- End plate of a battery rack in a round hull. It ties the rack, 155 kg in all, to the hull and carries the switchgear. Six a year.
- Datum: the hull's axis; x to starboard, y up.
- Hull: 468 bore; eight M6 screws on radius 228, from 22.5°. The welded rack strays by up to 3 at its ribs, which bear on the hull through adjustable skids.
- Deck, 8 thick, welded on at y −30, with 40 mm tabs at x ±130.
- M6 for units: main fuse (±43, 35 ±16), contactors (±36, 110 ±16) and (±36, −95 ±16), monitor (±83, −30 ±25).
- M20 connectors at (194, ±32) and (−194, 32).
- Cables in 36 mm grommets for a 6 mm wall: (±79, 35), (±79, −95), (−194, −32), (165, −100).
- M10 studs for a trim weight: (±60, −175).
- Load along the axis at 30° of pitch: 760 N. Dry.

Nearly all of this part is holes in a disc, so it is laser-cut from sheet. 5052 welds well to the deck. The grommets ask for 6 mm, which also gives the M6 screws a full diameter of thread, so the units need no nuts behind the plate.

The disc is 467 across, 0.5 mm clear of the hull's bore all round. The rack hangs on eight screws, and 760 N is only 95 N for each. Their holes are notches, open at the rim, since a closed hole would leave only 2.2 mm of metal outside it. They give a screw 0.3 mm to each side, so they don't take up the 3 by which the rack strays. The skids on its ribs do that, and are clamped once the rack is in.

Two slots, 40.4 × 8.4, take the deck's tabs with 0.4 of play. They set its height and keep it level across the plate, so no jig is needed for that. They are only 2.5 long, too short to hold the deck at right angles to the plate: it is clamped to a square while it is tacked.

The model, in CadQuery:

```python
"""Battery plate."""

import cadquery as cq

SPIGOT_R = 234
RACK_SCREW_R, RACK_ANGLES = 228, [22.5 + 45 * k for k in range(8)]
PLATE_T = 6
DECK_T = 8
DECK_Z = -30  # the decks lie low, so that the vehicle rights itself
TAB_X = 130
TAB_W = 40
TAB_PLAY = 0.4
TRUNK_X = 194
TRUNK_Z = 32
WAY_X = 79
WAY_Z = 65
WAY_D = 36
TRUNKS = [(TRUNK_X, TRUNK_Z), (TRUNK_X, -TRUNK_Z), (-TRUNK_X, TRUNK_Z)]
RIB_WAYS, BRANCH_WAY = [(x, DECK_Z + z) for x in (-WAY_X, WAY_X) for z in (-WAY_Z, WAY_Z)], (165, -100)
PLATE_WAYS = [*RIB_WAYS, (-TRUNK_X, -TRUNK_Z), BRANCH_WAY]
TRIM_SCREWS = [(-60, -175), (60, -175)]
CASES = {  # width between the lugs, length, height
    "Contactor": (56, 52, 60), "Main fuse": (70, 52, 60), "Battery monitor": (150, 70, 36)}
LUG = 16
SWITCHGEAR = (("Main fuse", WAY_Z), ("Contactor", 140), ("Contactor", -WAY_Z), ("Battery monitor", 0))  # name, height over the deck


def lug_holes(name, z):
    width, length, _ = CASES[name]
    return [(i * (width + LUG) / 2, DECK_Z + z + j * (length / 2 - 10)) for i in (-1, 1) for j in (-1, 1)]


plate = (
    cq.Workplane("XY")
    .circle(SPIGOT_R - 0.5)
    .extrude(PLATE_T)
    .polarArray(RACK_SCREW_R + 5, RACK_ANGLES[0], 360, len(RACK_ANGLES))
    .slot2D(10 + 6.6, 6.6)
    .cutBlind(PLATE_T)
    .pushPoints(PLATE_WAYS)
    .circle(WAY_D / 2)
    .cutBlind(PLATE_T)
    .pushPoints([(-TAB_X, DECK_Z), (TAB_X, DECK_Z)])
    .rect(TAB_W + TAB_PLAY, DECK_T + TAB_PLAY)
    .cutBlind(PLATE_T)
    .pushPoints(TRUNKS)
    .circle(20 / 2)
    .cutBlind(PLATE_T)
    .pushPoints([p for name, z in SWITCHGEAR for p in lug_holes(name, z)])
    .circle(6 / 2)
    .cutBlind(PLATE_T)
    .pushPoints(TRIM_SCREWS)
    .circle(10 / 2)
    .cutBlind(PLATE_T)
)

result = plate
```
